A toy dishwasher needs a control panel across its front, just under the worktop. Sizes in mm from the middle of the panel's back face, x to the right, z up.
- It screws to the front edges of two side panels, with 2.1 pilots at x = ±135.5, z = 0, and to a rail with a pilot at x = 20, z = 30.5.
- The worktop behind it is 290 wide, with its upper face at z = 46.5; the panel hides its edge and ends flush. The door's top edge is at z = -48.5.
- Two dials, 33 across on 11.7 stems, turn at x = -106 and -50. Springs draw them against the panel with 9.5 N. The second needs 13 marks at 22.5 degrees.
- Two 20 mm push buttons move at x = 0 and 110, in guides with a 20.9 spigot, glued in from behind.
- Width at most 370; children's heads are near it.
- 5,000 a year.

One routed piece of 9 mm MDF, painted, has the holes for every control cut from one face, so their spacing comes from a single set-up.

The panel is 93 high. That brings it flush with the worktop and leaves 2 mm above the door. It is 334 wide, with bowed ends, corners of 12 mm radius and edges rounded to 1.5 mm on both faces, because it stands out past the worktop where a head can meet it.

The dial holes are 12 mm, which gives the stems 0.3 mm of play; the springs, not the fit, hold the setting. The button holes are 21 mm, 0.1 more than the spigots, for glue.

The 13 marks are cut 0.5 mm deep on a radius of 21 mm. They begin 3 mm outside the dial's rim, so they stay readable, and they span 270 degrees. The three screw holes are countersunk, so no head stands out.

CAD program (FreeCAD, mm):

```python
"""Fascia, lying on its back face: y here is the brief's z, and z runs out to the front."""

import FreeCAD as App
import Part
from FreeCAD import Vector

T = 9
WIDTH = 280
EDGE_R = 1.5
WALL_X = (WIDTH - T) / 2
CLEAR = 3.2
HEAD = 6
STEM_HOLE = 12
FASCIA_W, FASCIA_FLAT, FASCIA_H, FASCIA_R = 334, 292, 93, 12
MID_SCREW_X, MID_SCREW_DOWN = 20, 16
FASCIA_SCREWS = [(-WALL_X, 0), (WALL_X, 0), (MID_SCREW_X, FASCIA_H / 2 - MID_SCREW_DOWN)]
KNOBS = [(-106, 0), (-50, 0)]
TICKS, TICK_STEP, TICK_RADIUS, TICK_L, TICK_W, ENGRAVE = 13, 22.5, 21, 3, 1.6, 0.5
BUTTONS = [(0, 0), (110, 0)]
BUTTON_HOLE = 21

x, y = FASCIA_FLAT / 2, FASCIA_H / 2
outline = Part.Wire([
    Part.Arc(Vector(-x, y, 0), Vector(-FASCIA_W / 2, 0, 0), Vector(-x, -y, 0)).toShape(),
    Part.LineSegment(Vector(-x, -y, 0), Vector(x, -y, 0)).toShape(),
    Part.Arc(Vector(x, -y, 0), Vector(FASCIA_W / 2, 0, 0), Vector(x, y, 0)).toShape(),
    Part.LineSegment(Vector(x, y, 0), Vector(-x, y, 0)).toShape(),
])
fascia = Part.Face(outline).extrude(Vector(0, 0, T))
corners = [e for e in fascia.Edges if e.BoundBox.ZLength > T / 2]
fascia = fascia.makeFillet(FASCIA_R, corners)
rims = [e for e in fascia.Edges if e.BoundBox.ZLength < T / 2]
fascia = fascia.makeFillet(EDGE_R, rims)

holes = []
sink = (HEAD - CLEAR) / 2
for px, py in FASCIA_SCREWS:
    holes.append(Part.makeCylinder(CLEAR / 2, T, Vector(px, py, 0)))
    holes.append(Part.makeCone(CLEAR / 2, HEAD / 2, sink, Vector(px, py, T - sink)))
for px, py in KNOBS:
    holes.append(Part.makeCylinder(STEM_HOLE / 2, T, Vector(px, py, 0)))
for px, py in BUTTONS:
    holes.append(Part.makeCylinder(BUTTON_HOLE / 2, T, Vector(px, py, 0)))
fascia = fascia.cut(holes)

# the time dial
r = TICK_W / 2
x1, x2 = TICK_RADIUS - TICK_L / 2, TICK_RADIUS + TICK_L / 2
slot = Part.Wire([
    Part.LineSegment(Vector(x1 + r, -r, 0), Vector(x2 - r, -r, 0)).toShape(),
    Part.Arc(Vector(x2 - r, -r, 0), Vector(x2, 0, 0), Vector(x2 - r, r, 0)).toShape(),
    Part.LineSegment(Vector(x2 - r, r, 0), Vector(x1 + r, r, 0)).toShape(),
    Part.Arc(Vector(x1 + r, r, 0), Vector(x1, 0, 0), Vector(x1 + r, -r, 0)).toShape(),
])
tick = Part.Face(slot).extrude(Vector(0, 0, -ENGRAVE))
ticks = []
for i in range(TICKS):
    angle = 90 - TICK_STEP * (TICKS - 1) / 2 + i * TICK_STEP
    t = tick.copy()
    t.Placement = App.Placement(Vector(*KNOBS[1], T), App.Rotation(Vector(0, 0, 1), angle))
    ticks.append(t)

result = fascia.cut(ticks)
Part.show(result)
```
